Inside a fibre plug, two guide pins slide between hidden and showing. This part carries and locks them. Distances run back from the ferrule's rear face, heights and half-widths from the plug's axis.

- Pins: 4.6 mm apart, held by a strip 5.9 mm wide. Hidden, strip and pin heads occupy 6.3 to 7.2. Showing is 5.5 mm further forward.
- Carrier: 7.1 mm wide, floor at -0.75. Side rails, half-width 3.15 to 3.55, top at 0, are notched at 8.05 to 9.35 and 13.55 to 14.85. Front posts reach 0.4 high.
- Fibre ribbon: 3.1 x 0.4 mm on the axis. From 8 back it runs in a tunnel 4.2 mm wide.
- Surrounding pocket: 7.2 x 3.2 mm. Tweezers reach both sides, 0.4 to 1.5 high, from 6.9 to 14.8.
- Pins push with up to 10 N.
- 20,000 a year.

Tweezers must unlock the part, and it must lock again by itself, so it has two sprung tabs. It is moulded in acetal, which suits small springs that slide.

A frame 7.1 mm wide drops over the strip and the pin heads. Behind the heads, two legs 0.8 mm thick reach down to the carrier's floor and straddle the ribbon with a 3.3 mm gap.

Each tab is 6.8 mm long and 0.8 mm thick and ends in a square tooth 1.2 mm long, which drops into a rail notch. Squeezed in by 0.4 mm, the tooth clears the rail; at 0.65 mm the tab stops on the tunnel, at 1.5 x 0.8 x 0.65 / 6.8² = 1.7% strain. The teeth bear on 2 x 0.4 x 0.7 mm, so 10 N gives 18 MPa. Their square faces do not cam out under the pins' push. Blind pockets in the tabs keep the tweezers' tips from slipping.

The model, in FreeCAD:

```python
"""Pin clamp, drawn where it hides the pins. y runs back and the ferrule's rear face is at y = 7, so take 7 off y for the brief's distances; x and z start at the plug's axis."""

import FreeCAD as App
import Part
from FreeCAD import Vector

PLAY = 0.05
EASE = 0.1
MT_END = 7
MT_SHOULDER = (7, 3)
PIN_HEAD = 0.6
PIN_STROKE = 5.5
KEEPER_T = 0.25
KEEPER_W = 5.9
HOLDER_W = 7.1
HOLDER_FLOOR = 0.75
RAIL_X = 3.15
POST_Z = 0.4
TUNNEL = (3.3, 0.7)
CLAMP_FRONT = 0.8
CLAMP_BACK = 0.8
TAB_L = 6.8
TAB_T = 0.8
TOOTH_L = 1.2
TOOL_NOTCH = (0.3, 0.6)
CLAMP_Y, FLOOR_Z, BRIDGE_Z = MT_END + PIN_STROKE, HOLDER_FLOOR - MT_SHOULDER[1] / 2, POST_Z + PLAY
KEEPER_Y = CLAMP_Y + CLAMP_FRONT
HEAD_Y = KEEPER_Y + KEEPER_T + PLAY
TAB_Y = HEAD_Y + PIN_HEAD + CLAMP_BACK
TAB_END = TAB_Y + TAB_L

top, low, pocket_end = MT_SHOULDER[1] / 2, FLOOR_Z + PLAY, TAB_Y - CLAMP_BACK


def upright(width, length, height, x, y, z):
    # centred in x, rising from the origin in y and z
    return Part.makeBox(width, length, height, Vector(x - width / 2, y, z))


# a frame round the keeper and the pins' heads
clamp = upright(HOLDER_W, TAB_Y - CLAMP_Y, top - BRIDGE_Z, 0, CLAMP_Y, BRIDGE_Z).cut(
    upright(KEEPER_W + 2 * PLAY, pocket_end - KEEPER_Y, top - BRIDGE_Z, 0, KEEPER_Y, BRIDGE_Z)
)

# legs behind the heads
legs = upright(2 * (RAIL_X - PLAY), CLAMP_BACK, top - low, 0, pocket_end, low).cut(
    upright(TUNNEL[0], CLAMP_BACK, BRIDGE_Z - low, 0, pocket_end, low)
)
clamp = clamp.fuse(legs)

# sprung tabs over the rails, each with a square tooth that locks in their notches
for start, under in ((pocket_end, PLAY), (TAB_END - TOOTH_L, low)):
    for side in (-1, 1):
        x = side * (HOLDER_W - TAB_T) / 2
        clamp = clamp.fuse(upright(TAB_T, TAB_END - start, top - under, x, start, under))

# blind pockets for tweezers
for side in (-1, 1):
    x = side * (HOLDER_W - TOOL_NOTCH[0]) / 2
    y = TAB_END - TOOTH_L - TOOL_NOTCH[1] / 2
    clamp = clamp.cut(upright(*TOOL_NOTCH, top, x, y, BRIDGE_Z + EASE))

result = clamp.removeSplitter()
Part.show(result)
```
